Each side of a delivery robot has a rocking arm that holds a drive wheel; 1,000 arms a year. x is forward of the axle, z above the floor, offsets from the arm's mid-plane.

- Pivot: 20 mm shaft at (140, 64) in two pressed bushes, 23 outside and 15 long. A block stands 19.8 inboard.
- Axle: 17 mm at (0, 75), with a flat below at z = 69. A 54 x 22 x 8 clamp presses on it, with M6 screws at x = ±18.
- Brake: 20 thick, on the outboard face, M5 at x = ±44, z = 75. The wheel starts 40 outboard.
- Caster beam: on top at z = 115, M6 at x = 130 and 182, offsets ±11.
- Rubber stop: M8 x 20 stud, seat at (-54, 69.5).
- Floor plate below at z = 40. Swing ±4 degrees.
- Loads: 575 N up at the tyre, 71 outboard; 455 N at the caster, up to 45 outboard as it swivels.

The tyre stands well outboard, so twist matters more than bending. The two loads give 575 x 71 + 455 x 45 = 61 N m about the arm's length. I make the arm 36 mm wide, which puts the bushes' middles 21 mm apart. Each then sees about 2,900 N from the twist, some 11 MPa with the direct load. The brake still fits, 2 mm short of the wheel.

Bending is slight: at the 30.5 mm high neck, 46 N m / 5.6 cm³ = 8 MPa. Milled 6061-T6 therefore suits, and it gives axle seat and pivot bore in one set-up.

The axle seat is a slot open below. The belly lies at z = 69.5, half a millimetre above the flat, so the clamp bears on the axle before it meets the arm.

Around the pivot a boss of 20 mm radius ends 4 mm above the floor plate. The arm is symmetrical about its mid-plane and fits either side.

CAD program (build123d, mm):

```python
"""Swing arm."""

from build123d import *

WHEEL_D = 150
AXLE_Z = WHEEL_D / 2
BEARING_BORE = 17
AXLE_FLAT = 6
BRAKE_PITCH = 88
ARM_W = 36
ARM_BACK = 100
ARM_NOSE = 194
ARM_CHIN = 84
PIVOT_X = 140
PIVOT_Z = 64
PIVOT_BOSS = 20
BUSH_D = 23
BUFFER_X = (-54, 214)
BUFFER_D = 30
BUFFER_STUD = 20
CLAMP_PITCH = 36
CLAMP_GAP = 0.5
CLAMP_TAP = 15
BEAM_SCREW_X = 156
BEAM_PITCH = (52, 22)
BEAM_TAP = 21
CASTER_H = 115
SIDES = (1, -1)  # both signs, for mirrored places


def corners(x, y):
    return [(sx * x, sy * y) for sx in SIDES for sy in SIDES]


def pattern(centre, pitch):
    """Four holes about a centre, or two if one pitch is 0."""
    return sorted({(centre[0] + x, centre[1] + y) for x, y in corners(pitch[0] / 2, pitch[1] / 2)})


LEAD_IN = 0.5
ARM_BELLY, SEAT_D = AXLE_Z - AXLE_FLAT + CLAMP_GAP, BEARING_BORE + 0.04
ARM_TAIL, BUFFER_TAP = BUFFER_X[0] - BUFFER_D / 2 - 1, BUFFER_STUD + 3
BEAM_SCREWS = pattern((BEAM_SCREW_X, 0), BEAM_PITCH)
BEAM_TAIL = BEAM_SCREW_X - BEAM_PITCH[0] / 2 - 10


def arm_outline():
    """The arm from the side: x forward of the axle, y above the floor."""
    keel = PIVOT_Z - PIVOT_BOSS
    with BuildSketch(mode=Mode.PRIVATE) as outline:
        Polygon((ARM_TAIL, ARM_BELLY), (PIVOT_X - 48, ARM_BELLY), (PIVOT_X - 14, keel), (PIVOT_X + 14, keel), (ARM_NOSE, ARM_CHIN), (ARM_NOSE, CASTER_H),
                (BEAM_TAIL - 4, CASTER_H), (BEAM_TAIL - 40, ARM_BACK), (ARM_TAIL, ARM_BACK), align=None)
        fillet(outline.vertices().filter_by_position(Axis.X, 0, ARM_NOSE - 1), PIVOT_BOSS)
        fillet(outline.vertices().group_by(Axis.X)[0] + outline.vertices().group_by(Axis.X)[-1], 1)
        with Locations((0, AXLE_Z - SEAT_D / 2)):
            SlotCenterToCenter(SEAT_D, SEAT_D, rotation=90, mode=Mode.SUBTRACT)
    return outline.sketch


with BuildPart() as arm:
    extrude(arm_outline(), ARM_W / 2, both=True)
    with Locations(*[Plane((PIVOT_X, PIVOT_Z, s * ARM_W / 2), z_dir=(0, 0, s)) for s in SIDES]):
        CounterSinkHole(BUSH_D / 2, BUSH_D / 2 + LEAD_IN, counter_sink_angle=90)
    with Locations(*pattern((0, AXLE_Z), (BRAKE_PITCH, 0))):
        Hole(2.75)
    with Locations(*[Plane((s * CLAMP_PITCH / 2, ARM_BELLY, 0), z_dir=(0, -1, 0)) for s in SIDES]):
        Hole(3, CLAMP_TAP)
        Hole(2.5)
    with Locations(Plane((BUFFER_X[0], ARM_BELLY, 0), z_dir=(0, -1, 0))):
        Hole(4, BUFFER_TAP)
        Hole(3.4)
    with Locations(*[Plane((x, CASTER_H, z), z_dir=(0, 1, 0)) for x, z in BEAM_SCREWS]):
        Hole(3, BEAM_TAP)
        Hole(2.5, BEAM_TAP + 4)

result = arm.part
```
